An outdoor robot has four sprung wheels, and each needs an upper suspension arm, so 400 a year. The arm swings 12 degrees either way on an 8 mm pin between two lugs 26.4 mm apart, in two flanged bushes of 10 mm outside diameter with 1 mm flanges; the bracket's face stands 10 mm behind the pin's axis. Its other end holds a ball joint with an M8 stud, whose ball lies 100 mm out from the pin and 35 mm below it, with the stud horizontal; the thread starts 17 mm from the ball and ends at 42, and a 4 mm jam nut must fit. At worst the ball pushes 140 N along the arm and 120 N sideways, parallel to the pin. Expect rain and grit.

Everything about this arm lies in one side view, so I mill its outline from 6061-T6 with flat, parallel faces and anodise it.

It is 24 mm wide. With the two bush flanges that makes 26, which leaves 0.4 mm of play between the lugs. Round the pin the arm has a radius of 8.5, so it swings 1.5 mm clear of the bracket and still keeps 3.5 mm of metal round the 10 mm bore.

The tip stands 76 mm out, 24 short of the ball. The jam nut fits there, and 18 mm of stud enters a thread 19 deep, over two diameters. The top slopes straight down to the tip, the underside ends level, and the end face is upright, square to the thread.

The sideways 120 N, 106 mm from the pin in a straight line, bends the section through the bore, which has 7 mm of metal left by 24 wide: 120 x 106 / 672 = 19 MPa. That is low enough for aluminium under endless small knocks.

CAD program (build123d, mm):

```python
"""Upper arm. x points outward from the robot's middle and z up from the ground; the pin's axis lies along y, at x = 136 and z = 238."""

import math
from build123d import *

PITCH = {1.6: 0.35, 2: 0.4, 2.5: 0.45, 3: 0.5, 4: 0.7, 5: 0.8, 6: 1.0, 8: 1.25}
PIVOT_X = 136
UPPER_Z = 238
ARM_DROP = 35
ARM_R = 8.5
ARM_END_X = 212
UPPER_BALL_Z = UPPER_Z - ARM_DROP
UPPER_ARM_W = 24
BUSH_D = 10
X, Y, Z = Vector(1, 0, 0), Vector(0, 1, 0), Vector(0, 0, 1)


def at(point, z_dir=Z, x_dir=None):
    """A place: its origin, where its z points and, if it matters, where its x points."""
    z_dir = Vector(z_dir).normalized()
    x_dir = Vector(x_dir or (X if abs(z_dir.X) < 0.9 else Y))
    return Location(Plane(Vector(point), x_dir - z_dir * x_dir.dot(z_dir), z_dir))


def polar(r, degrees):
    return r * math.cos(math.radians(degrees)), r * math.sin(math.radians(degrees))


def outline(points, plane=Plane.XY):
    """A face through (u, v) corners; a third number rounds that corner."""
    face = Face(Wire.make_polygon([p[:2] for p in points]))
    for u, v, r in (p for p in points if len(p) > 2):
        face = face.fillet_2d(r, [min(face.vertices(), key=lambda c: math.hypot(c.X - u, c.Y - v))])
    return plane * face


def turned(points):
    """A solid of revolution about z from (radius, z) corners."""
    return Solid.revolve(outline(points, Plane.XZ), 360, Axis.Z)


def rod(d, start, end):
    way = Vector(end) - Vector(start)
    return Solid.make_cylinder(d / 2, way.length, Plane(at(start, way)))


def drill(d, depth, points, into=-Z):
    add([rod(d, p, Vector(p) + into * depth) for p in points], mode=Mode.SUBTRACT)


def tap(m, depth, points, into=-Z):
    """Blind threads: the core hole runs on for two pitches and ends in the drill's point."""
    r, floor = (m - PITCH[m]) / 2, depth + 2 * PITCH[m]
    hole = turned([(0, 0), (m / 2, 0), (m / 2, depth), (r, depth), (r, floor), (0, floor + r * math.tan(math.radians(20)))])
    add([at(p, into) * hole for p in points], mode=Mode.SUBTRACT)


def arm_side(z, tip):
    """An arm seen from the front: round at its pivot, straight out to the corners of its tip."""
    slope = 24
    upper, back, lower = [(PIVOT_X + dx, z + dz) for dx, dz in (polar(ARM_R, 90 - slope), polar(ARM_R, 180 - slope), polar(ARM_R, 270 - slope))]
    face = Face(Wire([Edge.make_three_point_arc(upper, back, lower), *Wire.make_polygon([lower, *[p[:2] for p in tip], upper], close=False).edges()]))
    for u, v, r in tip:
        face = face.fillet_2d(r, [min(face.vertices(), key=lambda c: math.hypot(c.X - u, c.Y - v))])
    return Plane.XZ * face


half = UPPER_ARM_W / 2
with BuildPart() as arm:
    extrude(arm_side(UPPER_Z, [(190, UPPER_BALL_Z - 7.5, 8), (ARM_END_X, UPPER_BALL_Z - 7.5, 1), (ARM_END_X, UPPER_BALL_Z + 10, 1)]), amount=half, both=True)
    drill(BUSH_D, UPPER_ARM_W, [(PIVOT_X, -half, UPPER_Z)], Y)
    tap(8, 19, [(ARM_END_X, 0, UPPER_BALL_Z)], -X)

result = arm.part
```
